- Housing of a small camera that tilts inside a turret, from 30° down to 90° up.
- Datum: tilt axis x; the camera looks along -y; z up.
- Room: between cheeks at x = ±21.4, and within 47 mm of the axis.
- Camera: a 32 x 32 mm board at y = -15, with its lens reaching y = -35.5. It comes in sideways from +x, on a lid 72 mm across and 3 mm thick. The lid's two screws lie at y = 27, z = ±14.
- Lens ring: flange 37 mm across at y = -39.5, with a 33 mm spigot 3.5 mm long behind it.
- Lamp: 2 x 5 x 7 mm, upright, 21.7 mm under the lens axis.
- Drive: a gear hub, 16 mm across, against x = -21, with two 2.2 mm screws at z = ±5. Torque 0.028 N m at most.
- Outdoors, but dry behind a clear dome. 40 a year.

A body that tilts in a tight space should look the same at every angle, so I take a slice of a sphere: 44 mm radius, 42 mm wide. It clears the cheeks by 0.4 mm and the turret by 3 mm all the way round.

It is hollow with 2 mm walls, closed on the gear side and open on the other, so that camera and lid slide in together. Two 7 mm posts run across the inside for the lid's screws. A 16 mm boss, 7 mm deep, backs the gear's screws, since the wall alone would give them no grip.

At the front a flat seat, 37.2 mm across, and a 33.1 mm bore centre the lens ring, which is glued in. The lamp has its own slit with a small block behind it.

The loads are tiny. Printing from PA12 powder suits a hollow shape at 40 a year, and it takes paint.

The model, in CadQuery:

```python
"""Camera head. About the tilt axis x, looking along -y."""

import cadquery as cq

HEAD_R, HEAD_HALF, BEZEL_D, BEZEL_SEAT = 44, 21, 37, 39.5
LAMP, LAMP_DROP, LAMP_FOOT = (2, 5, 7), 21.7, 30.5  # an upright slit under the lens
LID_T = 3
TILT_JOURNAL = 16
TILT_SCREW_R = 5
LID_SCREWS = [(27, -14), (27, 14)]
PILOT = 2.3
SMALL_PILOT = 1.75
BEZEL = [(32.4, -3.5), (33, -3.2), (33, 0), (BEZEL_D, 0), (BEZEL_D, 1.7), (BEZEL_D - 1.6, 2.5)]  # ends ahead of the lens, which slides out sideways with the lid


def span(half, middle=0):
    return middle - half, middle + half


def block(xs, ys, zs):
    """A box between limits."""
    return (
        cq.Workplane("XY", origin=(xs[0], ys[0], zs[0]))
        .box(xs[1] - xs[0], ys[1] - ys[0], zs[1] - zs[0], centered=False)
    )


def across(x):
    """A workplane across the tilt axis, in (y, z)."""
    return cq.Workplane("YZ", origin=(x, 0, 0))


def facing(y):
    """A workplane across the line of sight, looking along -y."""
    return cq.Workplane("XZ", origin=(0, y, 0))


cavity = (
    across(0)
    .sphere(HEAD_R - 2)
    .intersect(block((2 - HEAD_HALF, HEAD_HALF), span(50), span(50)))
)

head = (
    across(0)
    .sphere(HEAD_R)
    .intersect(block(span(HEAD_HALF), span(50), span(50)))
    .cut(cavity)
    .union(across(-HEAD_HALF).circle(TILT_JOURNAL / 2).extrude(7))
    .union(across(-HEAD_HALF).pushPoints(LID_SCREWS).circle(7 / 2).extrude(2 * HEAD_HALF - LID_T))
    .cut(across(HEAD_HALF - LID_T).pushPoints(LID_SCREWS).circle(PILOT / 2).extrude(-11))
    .union(facing(2 - BEZEL_SEAT).circle((BEZEL_D - 1) / 2).extrude(2))
    .union(block(span(2.5), (-35.5, -33), (-LAMP_DROP - 4, -LAMP_DROP + 3.5)))
    .union(block(span(2.5), (-37.5, -33), (-LAMP_DROP, -LAMP_DROP + 3.5)))
    .cut(facing(-BEZEL_SEAT).circle((BEZEL_D + 0.2) / 2).extrude(10))
    .cut(facing(-BEZEL_SEAT).circle((BEZEL[1][0] + 0.1) / 2).extrude(-8))
    .cut(block(span(LAMP[0] / 2 + 0.05), (-HEAD_R, -LAMP_FOOT), span(LAMP[1] / 2 + 0.05, -LAMP_DROP)))
    .cut(
        across(-HEAD_HALF)
        .pushPoints([(0, z) for z in span(TILT_SCREW_R)])
        .circle(SMALL_PILOT / 2)
        .extrude(7)
    )
)

result = head
```
